At the left front corner of a delivery robot, this part aims two sensors and fills the window that they look through. Both look level and 38 degrees outward from straight ahead. The datum is 153 mm left of the robot's middle, 195 mm ahead and 80 mm above the floor. Seen along the sensors' aim, a 16 mm ultrasonic transducer, 14 mm long, sits 7 mm inboard with its face 6 mm in front of the datum; a 6 mm infrared sensor, 9 mm long, sits 17 mm outboard and 4 mm higher, with its face 3 mm in front. The window, 48 x 22 mm, with corner radii of 6.5 mm above and 15 mm below, is cut straight back through a curved 3 mm ABS shell, centred 158 mm left and 80 mm up. The chassis, 73 mm up, has a 4.5 mm hole 148 mm left and 158 mm ahead, reached from below. Mop splashes reach it. Make 120 a year.

The part joins a curved shell, a slanted sensor axis and a level chassis, which would need a costly mould with slides. Sintered PA12 needs no tool, and is sanded and painted.

A flange reaches 6 mm past the window and is bonded behind the shell, which closes the gap to splashes. The front fills the window with a 0.4 mm gap, 0.6 mm under the shell's surface. Inside its rim, a flat recess faces 38 degrees outward.

The bores are 16.2 and 6.2 mm, which leaves 0.1 mm all round for sealant, and go right through for the leads. Sintering can err by 0.3 mm and paint narrows a bore, so both are opened to size after painting. A cone 5 mm high surrounds the transducer, whose face stands 1 mm proud of it, so the cone doesn't shade the beam.

A foot runs back to the chassis hole. It is 8 mm thick, with a 5 mm hole for a melted-in M4 insert, so that the screw goes in from below.

The model, in CadQuery:

```python
"""Sensor bezel left.

The origin is on the floor at the robot's middle; x runs to its left, y rearward and z up. The brief's datum is the origin of EYE_PLANE.
"""

import math
import cadquery as cq

WALL = 3  # formed and printed covers
BOND = 0.1  # glue line
INSERT_HOLE, INSERT_L = 5, 6  # heat-set insert M4
FLANK_END = 150
BACK = 270
HEM_Z, CHIN_Z, WAIST_Z = 46, 78, 127
HEM = [(0, -212), (55, -208), (106, -196), (147, -176), (181, -146), (208, -104), (228, -54), (238, 45), (240, FLANK_END)]
CHIN = [(0, -245), (58, -241), (111, -229), (152, -208), (187, -172), (213, -119), (231, -54), (240, 45), (242, FLANK_END)]
WAIST = [(0, -270), (60, -266), (115, -254), (156, -233), (192, -192), (218, -131), (235, -54), (244, 45), (245, FLANK_END)]
EYE_X, EYE_Z, EYE_W, EYE_H, EYE_R = 158, 80, 48, 22, (6.5, 15)  # the low sensor window
EYE_PLANE = cq.Plane(
    origin=(EYE_X - 5, -195, EYE_Z),
    xDir=(math.cos(math.radians(38)), math.sin(math.radians(38)), 0),
    normal=(math.sin(math.radians(38)), -math.cos(math.radians(38)), 0),
)
SONAR_D = 16
SONAR_L = 14
SONAR_AT = (-7, 0)
BEACON_D = 6
BEACON_AT = (17, 4)
SONAR_BOSS = (22, 18.5, 5)  # the cone round the transducer: foot, top and height
BEZEL_SCREW = (148, -158)
CHASSIS_T = 3
PLATFORM_Z = 70
FAR = 1200  # longer than anything that is cut


def blend(rows, z):
    """The value at z of the parabola or line through rows of (z, value)."""
    terms = [value * math.prod((z - other) / (own - other) for other, _ in rows if other != own) for own, value in rows]
    return sum(terms[1:], terms[0])


def chords(points):
    run = [0]
    for a, b in zip(points, points[1:]):
        run.append(run[-1] + (b - a).Length)
    return run


def inward(points):
    ways = [b - a for a, b in zip(points, points[2:])]
    ways = [cq.Vector(0, -1, 0), *ways, cq.Vector(0, 1, 0)]
    return [cq.Vector(-w.y, w.x, 0).normalized() for w in ways]


def stations(half):
    return [cq.Vector(-x, y, 0) for x, y in half[:0:-1]] + [cq.Vector(x, y, 0) for x, y in half]


def plan(half):
    """Points round the nose, from the end of the right flank to the end of the left."""
    knots = chords(stations(WAIST))
    curve = cq.Edge.makeSpline(
        stations(half), tangents=[cq.Vector(0, -1, 0), cq.Vector(0, 1, 0)], parameters=knots, scale=False
    )
    return [curve.positionAt(knots[-1] * k / 36, mode="parameter") for k in range(37)]


def base_ring(rows, z, wall, back=BACK):
    """The base's outline at height z, wall inside the surface through rows of (height, half plan)."""
    plans = [(height, plan(half)) for height, half in rows]
    here, above = ([blend([(height, p[k]) for height, p in plans], level) for k in range(37)] for level in (z, z + 1))
    points = [
        p + n * (wall * math.hypot(1, n.dot(q - p))) + cq.Vector(0, 0, z)
        for p, q, n in zip(here, above, inward(here))
    ]
    radius = back - FLANK_END - wall
    left, right = (cq.Vector(s * (points[-1].x - radius), FLANK_END + radius, z) for s in (1, -1))
    nose = cq.Edge.makeSpline(
        points, tangents=[cq.Vector(0, -30, 0), cq.Vector(0, 30, 0)], parameters=list(range(37)), scale=False
    )
    return cq.Wire.assembleEdges([
        nose,
        cq.Edge.makeTangentArc(points[-1], cq.Vector(0, 1, 0), left),
        cq.Edge.makeLine(left, right),
        cq.Edge.makeTangentArc(right, cq.Vector(-1, 0, 0), points[0]),
    ])


CHIN_ROWS = [(HEM_Z, HEM), (CHIN_Z, CHIN), (WAIST_Z, WAIST)]


def chin_body(wall):
    """The nose below the waist, wall inside its surface."""
    rings = [base_ring(CHIN_ROWS, z, wall, back=BACK - (WAIST_Z - z) / 10) for z in range(WAIST_Z - 90, WAIST_Z + 1, 15)]
    return cq.Solid.makeLoft(rings)


def eye_prism(by):
    """The sensor window's outline, grown by an offset, as a prism along y."""
    outline = (
        cq.Sketch()
        .rect(EYE_W + 2 * by, EYE_H + 2 * by)
        .vertices("<Y").fillet(EYE_R[1] + by)
        .reset()
        .vertices(">Y").fillet(EYE_R[0] + by)
        .reset()
    )
    return cq.Workplane("XZ", origin=(EYE_X, 0, EYE_Z)).placeSketch(outline).extrude(FAR)


def in_front(offset=0):
    """All that lies outward of EYE_PLANE, moved by offset along its normal."""
    return cq.Workplane(EYE_PLANE).workplane(offset=offset).rect(2 * FAR, 2 * FAR).extrude(FAR)


def make_sensor_bezel_left():
    deck = PLATFORM_Z + CHASSIS_T
    bezel = (
        eye_prism(6).intersect(chin_body(WALL + BOND))
        .union(eye_prism(-0.4).intersect(chin_body(0.6)))
        .cut(eye_prism(-1.8).intersect(in_front()))
    )

    foot, top, high = SONAR_BOSS
    cone = cq.Solid.makeCone(foot / 2, top / 2, high).moved(
        cq.Location(EYE_PLANE) * cq.Location(cq.Vector(*SONAR_AT, 0))
    )
    boss = eye_prism(-1).intersect(chin_body(1)).intersect(cone)
    bezel = bezel.union(boss).intersect(in_front(-10))

    # foot on the chassis
    root = EYE_PLANE.toWorldCoords((7, 0, -8))
    dx, dy = root.x - BEZEL_SCREW[0], root.y - BEZEL_SCREW[1]
    chassis_foot = (
        cq.Workplane("XY", origin=(0, 0, deck))
        .pushPoints([(BEZEL_SCREW[0] + dx / 2, BEZEL_SCREW[1] + dy / 2)])
        .slot2D(math.hypot(dx, dy) + 12, 12, math.degrees(math.atan2(dy, dx)))
        .pushPoints([BEZEL_SCREW])
        .circle(INSERT_HOLE / 2)
        .extrude(INSERT_L + 2)
    )
    bezel = bezel.union(chassis_foot)

    for at, d in ((SONAR_AT, SONAR_D), (BEACON_AT, BEACON_D)):
        bore = cq.Workplane(EYE_PLANE).pushPoints([at]).circle(d / 2 + BOND).extrude(SONAR_L + 4, both=True)
        bezel = bezel.cut(bore)
    return bezel


result = make_sensor_bezel_left()
```
